This plate carries a small servo motor over three cast posts and lets its belt be tightened. The datum is the motor's axis with the belt at working length, at the level of the posts' tops.

The posts have M4 threads at (−30.1, −14), (−0.1, 28) and (29.9, −14). The driven shaft is at (−59.4, 30). The belt is 10 mm wide, its middle 14.5 mm below the posts' tops, and it pulls with about 80 N at peak besides its tension. The adjustment needed is 1.5 mm either way.

The motor stands on top, shaft down: 40 mm square, 52 mm over its rounded corners, with a 30 mm pilot, a 25 mm shaft with a 16 mm pulley, and four M4 screws on a 46 mm circle at 45°. Expect 1,000 a year, in dry air.

A flat piece with slots and threads is quickest from the laser. I use S235 steel, 5 mm thick, tapped and zinc plated. That thickness gives M4 seven turns of thread and needs no nuts. It also leaves the motor's shaft 5.5 mm past the belt's middle, so the pulley is held over the belt's whole width.

The middle is a 54 mm disc, just larger than the motor's corners. Tapered ears run from it to a 14 mm round end at each post, and carry the belt's pull there without loose corners.

The central hole is 30.2 mm. It centres the pilot and lets the pulley through with the motor. The three slots are 4.5 mm wide with 3 mm of travel, and all lie parallel to the line from motor to driven shaft, at 26.8° to x. The plate therefore slides straight along the belt, and the motor does not turn as it is tightened.

The part in FreeCAD (millimetres):

```python
"""Roll plate."""

import math
import FreeCAD as App
import Part
from FreeCAD import Vector


def polar(r, angle, centre=(0, 0)):
    return centre[0] + r * math.cos(math.radians(angle)), centre[1] + r * math.sin(math.radians(angle))


def circle_of(d, count, first=0, centre=(0, 0)):
    return [polar(d / 2, first + k * 360 / count, centre) for k in range(count)]


def moved_by(points, by):
    return [(u + by[0], v + by[1]) for u, v in points]


OUTER_LINK = 175
MOTOR_PLATE_T = 5
ROLL_MOTOR_PILOT = 30
ROLL_MOTOR_CIRCLE = 46
QUILL = (-OUTER_LINK, 0)
# Belts: pitch, teeth, large pulley, small pulley
FIRST_BELT = (2, 110, 64, 20)
SECOND_BELT = (3, 73, 50, 16)
MOTOR_OFFSET = 30


def pitch_r(pitch, teeth):
    return pitch * teeth / (2 * math.pi)


def centres(belt):
    """The distance of the axes at which the belt is taut."""
    pitch, teeth, large, small_teeth = belt
    big, small, c = pitch_r(pitch, large), pitch_r(pitch, small_teeth), pitch * teeth / 2
    for _ in range(20):
        a = math.asin((big - small) / c)
        c = (pitch * teeth - big * (math.pi + 2 * a) - small * (math.pi - 2 * a)) / (2 * math.cos(a))
    return c


IDLER = (QUILL[0] + centres(SECOND_BELT), 0)  # the intermediate shaft
ROLL_ANGLE = -math.degrees(math.asin(MOTOR_OFFSET / centres(FIRST_BELT)))
ROLL_AT = polar(centres(FIRST_BELT), ROLL_ANGLE, IDLER)
MOUNT_D = 54
SLOT_PLAY = 3
ROLL_POSTS = [(-88, -44), (-58, -2), (-28, -44)]
ROLL_MOTOR_TAPS = circle_of(ROLL_MOTOR_CIRCLE, 4, 45)
TAP_D = 4


def prism(outline, low, high):
    """An outline drawn at z = 0, placed at low and pulled to high."""
    face = Part.Face(outline)
    face.translate(Vector(0, 0, low))
    return face.extrude(Vector(0, 0, high - low))


def line(a, b):
    return Part.LineSegment(Vector(*a, 0), Vector(*b, 0)).toShape()


def arc(r, start, end, centre=(0, 0)):
    points = [Vector(*polar(r, angle, centre), 0) for angle in (start, (start + end) / 2, end)]
    return Part.Arc(*points).toShape()


def slot(a, b, w):
    way = math.degrees(math.atan2(b[1] - a[1], b[0] - a[0]))
    return Part.Wire([
        arc(w / 2, way - 90, way + 90, b),
        line(polar(w / 2, way + 90, b), polar(w / 2, way + 90, a)),
        arc(w / 2, way + 90, way + 270, a),
        line(polar(w / 2, way - 90, a), polar(w / 2, way - 90, b)),
    ])


def disc(d, at=(0, 0)):
    return Part.Wire([Part.Circle(Vector(*at, 0), Vector(0, 0, 1), d / 2).toShape()])


def tension_slots(posts, centre, angle):
    return [slot(polar(-SLOT_PLAY / 2, angle, p), polar(SLOT_PLAY / 2, angle, p), 4.5) for p in moved_by(posts, (-centre[0], -centre[1]))]


def motor_plate_outline(posts, centre, d):
    """A disc under the motor with an ear to each post."""
    ear_d = 14
    ears = []
    for place in moved_by(posts, (-centre[0], -centre[1])):
        way = math.degrees(math.atan2(place[1], place[0]))
        lean = math.degrees(math.acos((d - ear_d) / 2 / math.hypot(*place)))
        ears.append((way, lean, place))
    ears.sort()

    edges = []
    for k, (way, lean, place) in enumerate(ears):
        start, end = way - lean, way + lean
        edges.append(line(polar(d / 2, start), polar(ear_d / 2, start, place)))
        edges.append(arc(ear_d / 2, start, end, place))
        edges.append(line(polar(ear_d / 2, end, place), polar(d / 2, end)))
        # along the disc to the next ear
        next_way, next_lean, _ = ears[(k + 1) % len(ears)]
        next_start = next_way - next_lean
        if k == len(ears) - 1:
            next_start += 360
        edges.append(arc(d / 2, end, next_start))
    return Part.Wire(edges)


outline = motor_plate_outline(ROLL_POSTS, ROLL_AT, MOUNT_D)
thickness = MOTOR_PLATE_T
openings = [disc(ROLL_MOTOR_PILOT + 0.2), *tension_slots(ROLL_POSTS, ROLL_AT, ROLL_ANGLE)]
holes = [disc(TAP_D, at) for at in ROLL_MOTOR_TAPS]

plate = prism(outline, 0, thickness)
for opening in openings + holes:
    plate = plate.cut(prism(opening, -0.5, thickness + 0.5))

result = plate
Part.show(result)
```
